Fingers and soot must be kept off the pulley and bolts on top of an engraver's gantry plate. Positions are from the plate's upper face, where the rail's and the arm's centrelines cross; x runs along the arm.
- The plate spans x = −65.3 to 49 and y = ±45, and is 2.66 thick. It has free 3.4 mm holes at (−54, ±33) and (23.5, ±14.5), reached from below. Its two windows, 32 × 20 mm with their middles at (0, ±27), are covered by the rail, which runs 1 mm under the plate.
- A pulley 16 mm across at x = −44 rises to 21.5. Bolt ends near (±30, ±32) rise to 8.5.
- A 20 × 20 mm arm lies on the plate along y = 0 and leaves to the right.
- A carriage 26 mm wide rides on the arm and comes in as far as x = 46.5.
- The cover must lift straight off with the arm in place.
- It bears no load but handling.
- Quantity: 1,500 a year.

A closed, light hood with screw bosses in one piece is a moulding. I choose ABS with 2 mm walls and a two-plate mould.

The roof has a ridge along the arm, 26.8 mm above the plate, and clears the pulley's edge by 2 mm. Its plan is slightly larger than the plate's, so from above it hides the plate's edge, except at the notch on the right. The right end is forked: two prongs reach past x = 50, and the notch between them lets the carriage come right in.

The arm leaves by a window that is open below, so the cover drops over it. The window is 20.8 mm wide at the top, and its sides lean out by 3°, because the mould's halves shut on each other there. The outer walls have 1° of draft. Only the facet at each prong's lower corner leans the other way, by about 5°: the core's half forms it, and the parting line climbs 9 mm there.

Four bosses stand over the plate's holes. Tapping screws 2.9 × 19 come from below, so none shows, and each bites in about 8 mm of plastic.

The hood stands on these bosses and on the notch's walls. The rest of its rim passes outside the plate's edge and leaves a gap that is open below, 0.6 to 2 mm wide. No finger gets in. The left wall runs straight at x = −68, 0.7 mm clear of the plate's edge, to its corners at y = ±35: corners that reached out to (−71.7, ±21.5) would widen the gap there to 4 mm and let soot in. The narrow gap that remains keeps out falling soot, but not fine smoke.

CAD program (build123d, mm):

```python
"""Main cover. z = 0 lies 1.6 mm below the plate's upper face; x and y are as in the brief."""

import functools
import math
from build123d import *

FAR = 400
M3_CLEAR = 3.4
PILOT_29 = 2.3
DRAFT = 0.5
WALL = 2
INNER_R = 0.6
SHUT_OFF = 3  # lean of an edge along which a mould's halves shut on each other
GRID = 20
COVER_PLAN = [(-68, 35), (-58.5, 47.6), (44.5, 47.6), (49, 37), (50.5, 25), (33, 11.3)]  # half; the straight left wall keeps the gap to the plate's edge at 0.7
COVER_ROOF = [(0, 28.4), (37, 22.8), (47.4, 18.2)]  # ridge, band's upper and lower edge
COVER_LIP, COVER_LIP_X, COVER_DRAFT = 1.6, 23.7, 1  # the forked end hangs below the plate's top
COVER_FACET = (9, 1)  # at the lower corner of each prong: height and depth
COVER_ARM_PLAY = 0.4  # round the arm's top; the window's sides lean out from there
COVER_BOSSES, BOSS_D, BOSS_STEP = [(-54, -33), (-54, 33), (23.5, -14.5), (23.5, 14.5)], 6, 9.5


def outline(corners):
    """A flat shape through corners (x, y) or (x, y, radius)."""
    with BuildSketch() as shape:
        Polygon(*[c[:2] for c in corners], align=None)
        for x, y, radius in (c for c in corners if len(c) == 3):
            fillet(shape.vertices().sort_by_distance((x, y, 0))[0], radius)
    return shape.sketch


def about_y(half):
    return half + [(-x, *rest) for x, *rest in half[::-1] if x]


def about_x(half):
    return half + [(x, -y, *rest) for x, y, *rest in half[::-1] if y]


def drafted(width, depth, z0, z1, radius=0, at=(0, 0), angle=DRAFT):
    """A block that has this size at z0 and narrows toward z1."""
    with BuildPart() as block:
        with BuildSketch(Plane((*at, z0))):
            RectangleRounded(width, depth, radius) if radius else Rectangle(width, depth)
        extrude(amount=z1 - z0, taper=angle)
    return block.part


def post(d, z0, z1, at=(0, 0)):
    """A round boss or core pin that is d across at z0 and narrows toward z1."""
    height = abs(z1 - z0)
    return Solid.make_cone(d / 2, d / 2 - height * math.tan(math.radians(DRAFT)), height, Plane((*at, z0), z_dir=(0, 0, z1 - z0)))


def main_cover_body(wall=0):
    """The cover's outside, or with a wall the room in it."""
    plan, roof = outline(about_x(COVER_PLAN)), outline(about_y(COVER_ROOF + [(COVER_PLAN[1][1] + 2, COVER_ROOF[2][1] - 1), (COVER_PLAN[1][1] + 2, -5)]))
    with BuildPart() as body:
        for z in (0, COVER_ROOF[0][1] + 1):
            inset = wall + z * math.tan(math.radians(COVER_DRAFT))
            with BuildSketch(Plane.XY.offset(z)):
                add(plan)
                if inset:
                    offset(amount=-inset, kind=Kind.INTERSECTION)
        loft(ruled=True)
        with BuildSketch(Plane.YZ):
            with Locations((0, -wall * 1.03)):
                add(roof)
        extrude(amount=FAR, both=True, mode=Mode.INTERSECT)
    return body.part


@functools.cache
def main_cover_room():
    nose = COVER_PLAN[4]
    with BuildPart() as room:
        add(main_cover_body(WALL))
        fillet(room.edges() - room.edges().group_by(Axis.Z)[0], INNER_R)
        add(drafted(FAR, FAR, COVER_LIP, -WALL, at=(COVER_LIP_X - FAR / 2, 0), angle=-SHUT_OFF))  # up to COVER_LIP_X the rim ends level with the plate's upper face
        add(drafted(FAR, 2 * nose[1] + 4, COVER_LIP, -WALL, angle=-SHUT_OFF))
        add(drafted(3 * WALL, GRID + 2 * COVER_ARM_PLAY, COVER_LIP + GRID + COVER_ARM_PLAY, 0, at=(COVER_PLAN[5][0] - 1, 0), angle=-SHUT_OFF))  # the arm leaves here
    return room.part


def cover_facet(side):
    """The plane of the facet on one prong; its z points out of the cover."""
    (high, deep), (start, nose) = COVER_FACET, [Vector(x, side * y) for x, y in COVER_PLAN[3:5]]
    upper, lower = nose + (-high * math.tan(math.radians(COVER_DRAFT)), 0, high), nose - (deep, 0, 0)
    return Plane(start, z_dir=(upper - start).cross(lower - start) * side)


with BuildPart() as bosses:
    for at in COVER_BOSSES:
        add(post(BOSS_D + 0.4, COVER_ROOF[0][1], COVER_LIP, at))
    add(main_cover_body(WALL / 2), mode=Mode.INTERSECT)
with BuildPart() as cover:
    add(main_cover_body())
    for side in (-1, 1):
        split(bisect_by=cover_facet(side), keep=Keep.BOTTOM)
    add(main_cover_room(), mode=Mode.SUBTRACT)
    add(bosses.part)
    (_, ridge), (wide, eave) = COVER_ROOF[:2]
    for x, y in COVER_BOSSES:
        add(post(M3_CLEAR + 0.2, COVER_LIP, BOSS_STEP, (x, y)), mode=Mode.SUBTRACT)
        add(post(PILOT_29, BOSS_STEP, ridge + (eave - ridge) * abs(y) / wide - WALL, (x, y)), mode=Mode.SUBTRACT)

result = cover.part
```
